Nine leads, in a bundle about 33 mm across, pass down the middle of a robot's base joint and twist by up to 185 degrees each way; we need the fixed tube that keeps them apart from the oil and the gears. It hangs from a cover with a 70 mm bore, and below the cover's top face it passes a 74 mm hollow shaft turning at 1225 rpm, from 41 to 138 mm down, then ends in a lip seal for a 70 mm shaft that lies 142 to 150 mm down and turns round the tube at up to 33 rpm. On top of the cover a motor flange begins 49 mm from the axis. The joint with the cover must be oil-tight. 300 a year.

Cover bore and lip seal both ask for 70 mm outside, which leaves 2 mm to the fast hollow shaft. I bore the tube to 60 mm: the 5 mm wall is stiff over its 150 mm length, and the bundle has room to twist.

It is turned from thick-walled 6061-T6 tube. Plain aluminium would wear under the seal lip, so the surface is hard anodised. The lower end has a 3 mm long chamfer that leads it into the lip, and the lip runs above it on the full diameter.

A flange, 94 mm across and 6 mm thick, rests on the cover and stays 2 mm clear of the motor. Four M5 screws hold it. An O-ring groove 7 mm below the flange seals the tube in the cover's bore. Both mouths are chamfered inside, where the leads pass.

CAD program (OpenSCAD, mm):

```openscad
// Cable tube.

$fn = 180;

SLIP = 0.04;  // a pilot's clearance, off the shaft
CLEARANCE = 5.5;  // M5
PILOT_DEPTH = 7;
SEAL_WIDTH = 3;
SEAL_DEPTH = 1.5;  // the groove squeezes the cord by a quarter

A1_CASE_FOOT = 54;
TUBE_OUTER = 70;
TUBE_BORE = 60;
TUBE_FLANGE = 94;
TUBE_FLANGE_THICK = 6;
COLUMN_TOP = 178;
COVER_THICK = 26;
COVER_TOP = COLUMN_TOP + COVER_THICK;
TUBE_SCREWS = 4;  // the heads of the tube's screws bear straight on its flange
TUBE_SCREW_CIRCLE = 82;

eps = 0.01;

// The clearance holes of a set of screws.
module clear(count, diameter, grip) {
    for (k = [0 : count - 1])
        rotate([0, 0, 45 + 360 * k / count])
            translate([diameter / 2, 0, -eps])
                cylinder(d = CLEARANCE, h = grip + 2 * eps);
}

// The groove of an O-ring in a pilot.
module ring_groove(diameter, middle) {
    translate([0, 0, middle - SEAL_WIDTH / 2])
        difference() {
            cylinder(d = diameter + 1, h = SEAL_WIDTH);
            translate([0, 0, -eps])
                cylinder(d = ring_for(diameter), h = SEAL_WIDTH + 2 * eps);
        }
}

// The bore of a pilot's O-ring, as it lies stretched in its groove.
function ring_for(pilot) = round(pilot - 2 * SEAL_DEPTH);

module cable_tube_profile() {
    bore_r = TUBE_BORE / 2;
    r = (TUBE_OUTER - SLIP) / 2;
    low = A1_CASE_FOOT - COVER_TOP;
    polygon([
        [bore_r + 1.5, low],
        [r - 1, low],
        [r, low + 3],
        [r, 0],
        [TUBE_FLANGE / 2, 0],
        [TUBE_FLANGE / 2, TUBE_FLANGE_THICK - 1],
        [TUBE_FLANGE / 2 - 1, TUBE_FLANGE_THICK],
        [bore_r + 3, TUBE_FLANGE_THICK],
        [bore_r, TUBE_FLANGE_THICK - 3],
        [bore_r, low + 1.5]
    ]);
}

module tube() {
    difference() {
        rotate_extrude() cable_tube_profile();
        ring_groove(TUBE_OUTER, -PILOT_DEPTH);
        clear(TUBE_SCREWS, TUBE_SCREW_CIRCLE, TUBE_FLANGE_THICK);
    }
}

tube();
```
